- Outer side panel of an outdoor robot, from the front of the right wheel arch round to the middle of the rear.
- Datum: floor under the middle of the drive axle; x right, y rearward, z up. Right and left are as seen from in front of the robot, facing it.
- Deck above: underside at z = 390; edge through (288, -57), (288, 270), (268, 390), (234, 580).
- Drive tyre: 330 in diameter, axis at y = 0, z = 165, outer face at x = 289.
- Mudguard: sheet rolled to a quarter circle of 180 mm inside radius about that axis. It runs on straight down to z = 120 behind the tyre and level to y = -34 in front, and is welded to the skirt's inner face.
- A 2 mm flange at z = 388 to 390 is welded inside the top edge.
- Front corner piece begins at y = -34. The left panel meets this one at x = 0.
- Caster: swivels at x = 170, y = 430, and needs 135 mm radius free below z = 300.
- Rain, knocks, 100 N from a hand; 50 a year.

This is a long ribbon with a few corners, so it is cut flat from 2 mm 5052 and folded three times. The alloy bends and welds well, and the welded flange stiffens the top edge against a hand's push.

The outer face follows the deck's edge to y = 390, then turns in to y = 555 and ends 1 mm short of the middle. The inside bend radius is 4 mm.

The wheel arch follows the mudguard: a quarter circle of 180 mm radius with straight ends, 15 mm clear of the tyre. Above the tyre 45 mm of sheet remains. Behind it a leg, 20 mm wide, runs down to z = 120 and gives the mudguard's rear end something to be welded to. From there on the lower edge lies at z = 320, so the caster swings freely below it. A 50 mm radius joins leg and edge, as a sharp inner corner there would start a crack.

CAD program (FreeCAD, mm):

```python
"""Right skirt."""

import math

import FreeCAD as App
import Part
from FreeCAD import Vector

tyre_d = 330
axle_z = tyre_d / 2
sheet_t = 2
deck_z = 390
skirt_x, skirt_front, arch_r, arch_foot, skirt_leg, skirt_z, skirt_corner, skirt_bend = 288, -34, 180, 120, 200, 320, 50, 4
skirt_path = [(skirt_x, skirt_front), (skirt_x, 270), (268, 390), (170, 555), (1, 555)]


def line(a, b):
    return Part.LineSegment(a, b).toShape()


def inset(path, t):
    """The same path, t to its left."""
    ways = [(b - a).normalize() for a, b in zip(path, path[1:])]
    lefts = [Vector(-w.y, w.x, 0) for w in ways]
    mitres = [(a + b) * (1 / (1 + a.dot(b))) for a, b in zip([lefts[0], *lefts], [*lefts, lefts[-1]])]
    return [p + m * t for p, m in zip(path, mitres)]


def rounded(path, r):
    """Edges along a path, its corners rounded with radius r."""
    edges = []
    start = path[0]
    for before, corner, after in zip(path, path[1:], path[2:]):
        way_in = (corner - before).normalize()
        way_out = (after - corner).normalize()
        half = way_in.getAngle(way_out) / 2
        reach = r * math.tan(half)
        a = corner - way_in * reach
        b = corner + way_out * reach
        mid = corner + (way_out - way_in).normalize() * (r / math.cos(half) - r)
        edges += [line(start, a), Part.Arc(a, mid, b).toShape()]
        start = b
    return edges + [line(start, path[-1])]


def bent_section(z, path, r):
    """Sheet whose outer face follows a path of left turns, with inside radius r."""
    outer = [Vector(x, y, z) for x, y in path]
    inner = inset(outer, sheet_t)
    edges = rounded(outer, r + sheet_t)
    edges.append(line(outer[-1], inner[-1]))
    edges += rounded(inner[::-1], r)
    edges.append(line(inner[0], outer[0]))
    return Part.Face(Part.Wire(edges))


skirt = bent_section(arch_foot, skirt_path, skirt_bend).extrude(Vector(0, 0, deck_z - arch_foot))

across = Vector(2 * skirt_x, 0, 0)
c45 = math.sqrt(0.5)

# Wheel arch, open to the front
arch_side = Vector(0, arch_r, axle_z)
arch_mid = Vector(0, arch_r * c45, axle_z + arch_r * c45)
arch_top = Vector(0, 0, axle_z + arch_r)
arch = Part.Face(Part.Wire([
    Part.Arc(arch_side, arch_mid, arch_top).toShape(),
    *Part.makePolygon([
        arch_top,
        Vector(0, -arch_r, axle_z + arch_r),
        Vector(0, -arch_r, 0),
        Vector(0, arch_r, 0),
        arch_side,
    ]).Edges,
])).extrude(across)

# Opening behind the leg
corner_y, corner_z = skirt_leg + skirt_corner, skirt_z - skirt_corner
corner_side = Vector(0, skirt_leg, corner_z)
corner_mid = Vector(0, corner_y - skirt_corner * c45, corner_z + skirt_corner * c45)
corner_top = Vector(0, corner_y, skirt_z)
rear = Part.Face(Part.Wire([
    Part.Arc(corner_side, corner_mid, corner_top).toShape(),
    *Part.makePolygon([
        corner_top,
        Vector(0, skirt_leg + 500, skirt_z),
        Vector(0, skirt_leg + 500, 0),
        Vector(0, skirt_leg, 0),
        corner_side,
    ]).Edges,
])).extrude(across)

result = skirt.cut(arch).cut(rear)
Part.show(result)
```
